We need 300,000 pieces a year to hold a small battery under the circuit board of an indoor drone. The piece fills part of the gap between them and keeps the battery pressed onto the floor of its box.

Datum: the craft's centre, x right, y toward the tail.

- Gap from battery to board: 2.2 mm.
- Flat top of the battery: x from -6.5 to 6.5 mm, y from -7.3 to 8.1 mm.
- Stay right of x = -3.8 mm; a shielded pressure sensor sits to the left of it.
- The board carries only flat soldered parts here.
- The battery weighs 3 g and swells with age. Its box lets it shift less than 0.5 mm sideways or lengthwise in a 1.5 m fall.
- It must hold as soon as it is placed; nothing may need curing.
- Dry rooms, 10 to 30 °C.

A rigid spacer would crush a swelling battery or rattle beside a thin one, so this is soft foam with adhesive on both faces. It sticks at once and moulds itself round the flat parts on the board.

The foam is 3 mm thick in a 2.2 mm gap. That squeezes it by 0.8 mm, or 27%, which keeps the battery on its floor and leaves foam to give as it swells. If the battery shifts by 0.5 mm in a fall, the foam shears by 0.5 / 2.2 = 23%, and the box takes the rest of the blow.

In plan it is 8.5 x 14 mm. The free area beside the sensor is 10.3 mm wide and 15.4 mm long, so the pad uses three quarters of it for grip. With its middle at x = 1.4, y = 0.2 mm, that leaves 0.5 mm in front and 0.9 mm behind, 0.95 mm on the left and 0.85 mm on the right. A pad placed by hand strays by about 0.5 mm, so it stays right of x = -3.8 mm. A pad 10 mm wide would have only 0.2 mm on the left and could reach 0.3 mm past that line, toward the sensor. The corners have a 0.5 mm radius. A plain outline of one thickness is a single stroke of a cutting die.

The model, in CadQuery:

```python
"""Foam pad. It holds the cell to the board, presses it onto the floor of its box and gives as it swells; only flat parts lie between it and the board.

Drawn unsqueezed on its own origin, the middle of its lower face, which lies on the cell at x = 1.4, y = 0.2 mm from the craft's centre."""

import cadquery as cq

FOAM_PAD_T = 3
FOAM_CORNER = 0.5
FOAM_PAD = (8.5, 14)  # the width leaves room on both sides for placing by hand


def foam(width, length, thickness):
    return (
        cq.Workplane("XY")
        .rect(width, length)
        .extrude(thickness)
        .edges("|Z")
        .fillet(FOAM_CORNER)
    )


result = foam(*FOAM_PAD, FOAM_PAD_T)
```
